We need the inner wall that 24 keystone jacks latch into; it also carries the cable support. Datum: middle of the wall's front, y rearward, z up.

- Jacks: wall 1.5 mm; openings 14.65–14.9 x 19.3–19.5 mm, lower edges at z −8.4, six at 17.5 mm pitch about x ±53.75 and ±161.25. 50 N in or out.
- Painted front plate: 40.3 mm between its flanges, inside corner radius 0.9 mm, back of face at y −7. Its tongues, 12.5 x 2.4 mm with front edges at y −1, are staked down once the wall is in place; they then slope 1.7 mm in, deepening toward +x at seven top places, 66.5 mm pitch about x 0, and toward −x at one bottom centre. M3 studs touch the wall at x ±196.25, z −14.25.
- Support arms: outer faces at x ±219.6. Their hooks, 11 mm high and 1.2 mm thick, rest at z 1.75 and lift 3.5 mm to leave; M3 screws at y 15.5, z −11.25, heads 2.8 mm high with washers. Each arm brings 25 N, up or down, 121 mm behind the wall.

The rack opening is 450 mm. Every contact must conduct to earth. 50,000 a year, indoors.

One folded sheet can do all three jobs: latch wall, stiffening channel and mount for the arms. It is 1.5 mm DC01 from a progressive die, deburred and nickelled so that every contact stays bare metal.

The openings are 14.7 x 19.4 mm, with 2.8 mm webs. The channel is 40 mm high, and its forward flanges end in the plate's folded corners. Openings cut through its own folds receive the tongues.

The ends fold rearward into cheeks whose inner faces lie at x ±219.6, flat against the arms. With the screw heads outside them the width is 447.8 mm, inside the rack opening. The cheeks are deepest at the bottom, where the screws pass, and slope away above.

The hook slots are 11.7 mm high, so an 11 mm hook passes with 0.7 mm to spare. Round reliefs separate the flanges from the cheeks' folds.

The model, in CadQuery:

```python
"""Jack carrier. Origin: middle of the latch wall's front. A channel, open to the front, whose ends fold back into cheeks."""

from math import sqrt
import cadquery as cq

PANEL_T = 1.5  # front plate and jack carrier
SUPPORT_T = 1.2  # support arms
BEND_R = 1.0  # inside every fold
PANEL_BEND = BEND_R + PANEL_T
CORNER_R = 0.75  # punched corners
POWDER = 0.08  # on the front plate
SLIP = 0.2  # of a hook in the height of its slot
RELIEF_W = 1.6  # between the flanges and the cheeks' folds
PANEL_H = 43.5
BODY_W = 444.0
LOCKS, LOCK_PITCH = 7, 66.5
LOCK_L = 12.5
LOCK_DEPTH = 1.7
GROUPS, GROUP_PITCH = 4, 107.5
PORTS, PORT_PITCH = 6, 17.5
LATCH_W, LATCH_H = 14.7, 19.4
LATCH_Z = 1.3  # above the centre of the jack's port in the front plate, so that a jack on the latch opening's lower edge has its nose in that port
PORT_R = 0.3
WALL_Y = 8.5  # from the face to the front of the latch wall
WALL_BACK = WALL_Y + PANEL_T
NEST_PLAY = 0.25  # to each flange of the front plate, for coats and folds
CARRIER_H = PANEL_H - 2 * (PANEL_T + NEST_PLAY)
CARRIER_FLANGE_W = 432.4
SEAT_PLAY = 0.1  # at a tongue's tip
HOOK_SIDE_PLAY = 0.3
CHEEK_Y, CHEEK_TOP_Y, CHEEK_END_H, CHEEK_R = 30.0, 16.5, 15.0, 3.0  # the ends fold back outside the arms
EARTH_PITCH, EARTH_Z = 392.5, -14.25  # an earth point at each end, between two ports and under the jacks' bodies
ARM_X = 219.6  # outer face
ARM_TOP = 31.0
NECK_H = 7.5
LIFT = 4.0  # frees the hooks
ARM_SCREW_Y, ARM_SCREW_Z = 24.0, 10.5  # behind and below the hook, so that the two hold the arm both ways
SCREW_HOLE = 3.4


def row(count, pitch):
    return [(i - (count - 1) / 2) * pitch for i in range(count)]


PORT_XS = [group + port for group in row(GROUPS, GROUP_PITCH) for port in row(PORTS, PORT_PITCH)]
EARTH_XS = row(2, EARTH_PITCH)
LOCK_XS = {1: row(LOCKS, LOCK_PITCH), -1: [0]}  # top and bottom flange; at the bottom the earth studs hold the ends
NEST_Y = PANEL_BEND - sqrt((BEND_R - POWDER) ** 2 - (BEND_R - NEST_PLAY) ** 2)  # forward stop: the carrier's flanges seat in the coated folds
CARRIER_FLANGE_D = WALL_BACK - NEST_Y
SEAT_L = LOCK_L * (1 - NEST_PLAY / LOCK_DEPTH) + SEAT_PLAY  # it begins where the tongue's slope presses on the carrier
SEAT_SHIFT = (LOCK_L - SEAT_L) / 2 + SEAT_PLAY  # toward the tongue's tip
WALL_W, WALL_H = 2 * (ARM_X - BEND_R), CARRIER_H - 2 * PANEL_BEND  # between the folds
HOOK_SLOT_X = ARM_X - SUPPORT_T - HOOK_SIDE_PLAY  # from here out through the cheek's fold
SILL_Z = ARM_TOP - NECK_H  # the hooks hang here
HOOK_SLOT_H = NECK_H + LIFT + SLIP
HOOK_SLOT_Z = SILL_Z + (HOOK_SLOT_H - PANEL_H) / 2  # its middle, over the carrier's


def flange(length, t, height):
    """Edge flange along x: it leaves a sheet (y = 0 to t) upward at z = 0 and turns toward +y, to y = height."""
    bend = BEND_R + t
    k = sqrt(0.5)
    return (
        cq.Workplane("YZ")
        .moveTo(0, 0)
        .lineTo(t, 0)
        .threePointArc((bend - k * BEND_R, k * BEND_R), (bend, BEND_R))
        .lineTo(height, BEND_R)
        .lineTo(height, bend)
        .lineTo(bend, bend)
        .threePointArc((bend - k * bend, k * bend), (0, 0))
        .close()
        .extrude(length / 2, both=True)
        .edges("|Z and >Y")
        .fillet(CORNER_R)
    )


def cheek_outline():
    """A cheek behind its fold, as (y, z) from the middle of the face."""
    root, top = WALL_BACK + BEND_R, CARRIER_H / 2
    return [(root, -top), (CHEEK_Y, -top), (CHEEK_Y, CHEEK_END_H - top), (CHEEK_TOP_Y, top), (root, top)]


edge = (
    flange(CARRIER_FLANGE_W, PANEL_T, CARRIER_FLANGE_D)
    .rotate((0, 0, 0), (0, 0, 1), 180)
    .translate((0, PANEL_T, WALL_H / 2))
)

fold = (
    cq.Workplane("YZ", origin=(WALL_W / 2, 0, 0))
    .moveTo(PANEL_T / 2, 0)
    .rect(PANEL_T, CARRIER_H)
    .revolve(90, (PANEL_BEND, 0, 0), (PANEL_BEND, 1, 0))
)
side = (
    cq.Workplane("YZ", origin=(ARM_X, -WALL_Y, 0))
    .polyline(cheek_outline())
    .close()
    .extrude(PANEL_T)
    .edges("|X")
    .edges("not <Y")
    .fillet(CHEEK_R)
    .moveTo(ARM_SCREW_Y, ARM_SCREW_Z - PANEL_H / 2)
    .circle(SCREW_HOLE / 2)
    .cutBlind(PANEL_T)
)
cheek = fold.union(side)

latches = (
    cq.Workplane("XZ")
    .pushPoints([(x, LATCH_Z) for x in PORT_XS])
    .rect(LATCH_W, LATCH_H)
    .extrude(-PANEL_T)
    .edges("|Y")
    .fillet(PORT_R)
)
wall = (
    cq.Workplane("XZ")
    .rect(WALL_W, CARRIER_H)
    .extrude(-PANEL_T)
    .pushPoints([(0, z) for z in row(2, CARRIER_H)])
    .rect(CARRIER_FLANGE_W + 2 * RELIEF_W, 2 * PANEL_BEND)
    .cutBlind(-PANEL_T)
    .rarray(CARRIER_FLANGE_W + RELIEF_W, WALL_H, 2, 2)
    .circle(RELIEF_W / 2)
    .cutBlind(-PANEL_T)
    .pushPoints([(x, EARTH_Z) for x in EARTH_XS])
    .circle(SCREW_HOLE / 2)
    .cutBlind(-PANEL_T)
    .cut(latches)
)

# seats of the tongues and slots of the hooks, through the folds
seats = (
    cq.Workplane("XZ", origin=(0, -BEND_R, 0))
    .pushPoints([(way * (x + SEAT_SHIFT), way * CARRIER_H / 2) for way, xs in LOCK_XS.items() for x in xs])
    .rect(SEAT_L, 2 * PANEL_BEND)
    .extrude(-PANEL_BEND - BEND_R)
)
hook_slots = (
    cq.Workplane("XZ", origin=(0, -BEND_R, 0))
    .pushPoints([(x, HOOK_SLOT_Z) for x in row(2, BODY_W)])
    .rect(BODY_W - 2 * HOOK_SLOT_X, HOOK_SLOT_H)
    .extrude(-PANEL_BEND - BEND_R)
)

result = (
    wall.union(edge)
    .union(edge.mirror("XY"))
    .union(cheek)
    .union(cheek.mirror("YZ"))
    .cut(seats)
    .cut(hook_slots)
)
```
